- Holds a crossed roller bearing in the front of a robot's wrist, and carries the seal in front of it.
- Datum: the bearing's front face, z outward along its axis.
- Bearing: outer ring 84.3 to 100 mm across, standing 0.1 mm proud of the aluminium wrist body, which is 130 mm across.
- An O-ring lies round the bearing in a step 104 mm across.
- Body threads: eight M4 on 114 mm, first at 22.5°.
- Lip seal: 80 x 90 x 4 mm.
- The turning tool flange, 122 mm across, starts at z = 5.
- A 5 mm setting pin passes at 56 mm radius, at 0°.
- Tilting load 30 N m in motion.
- Faces the arc: spatter, heat, dust.
- 300 a year.

Only 5 mm lies between the bearing and the turning flange, so this is a flat ring, 4 mm thick. It leaves 1 mm to the flange and is just as deep as the seal.

Mild steel is stiff at that thickness and doesn't mind spatter. The ring is laser-cut, and then bored to 90 mm for the seal, as a laser edge is too rough for a press fit. That bore also leaves 5 mm of steel over the bearing's outer ring. Since the bearing stands 0.1 mm proud, the screws grip it before the ring meets the body, and the O-ring closes the gap that stays.

Eight countersunk M4 screws hold it, because any raised head would foul the flange. The worst one sees 4 × 30 / (8 × 0.114) ≈ 130 N, which is little.

The outside is 129 mm, half a millimetre inside the body's edge all round. The setting hole is reamed through and lies outside the O-ring's step, so it opens no way for grease.

The model, in CadQuery:

```python
"""Clamp ring. The bearing's front face, the datum, lies at z = 84 here."""

import cadquery as cq

LEAD_IN = 0.5
CLEAR = {3: 3.4, 4: 4.5, 5: 5.5, 6: 6.6, 8: 9, 10: 11, 12: 13.5, 16: 18}
SUNK = {3: (6.72, 1.66), 4: (8.96, 2.23)}  # ISO 10642 countersinks: across, deep
WRIST_ZERO_PIN = 5

HEAD_R = 65
HEAD_FRONT = 84
CLAMP_CIRCLE = (114, 8, 22.5)
FLANGE_SEAL = (80, 90, 4)
ZERO_6_R = 56
CLAMP_RING_T = 4

pcd, count, start = CLAMP_CIRCLE

ring = (
    cq.Workplane("XY", origin=(0, 0, HEAD_FRONT))
    .circle(HEAD_R - 0.5)
    .circle(FLANGE_SEAL[1] / 2)
    .extrude(CLAMP_RING_T)
    .faces(">Z")
    .edges(cq.selectors.RadiusNthSelector(0))
    .chamfer(LEAD_IN)
)
ring = (
    ring.faces(">Z")
    .workplane(origin=(0, 0, HEAD_FRONT + CLAMP_RING_T))
    .polarArray(pcd / 2, start, 360, count)
    .cskHole(CLEAR[4], SUNK[4][0], 90)
)
ring = (
    ring.faces(">Z")
    .workplane(origin=(0, 0, HEAD_FRONT + CLAMP_RING_T))
    .pushPoints([(ZERO_6_R, 0)])
    .hole(WRIST_ZERO_PIN)
)

result = ring
```
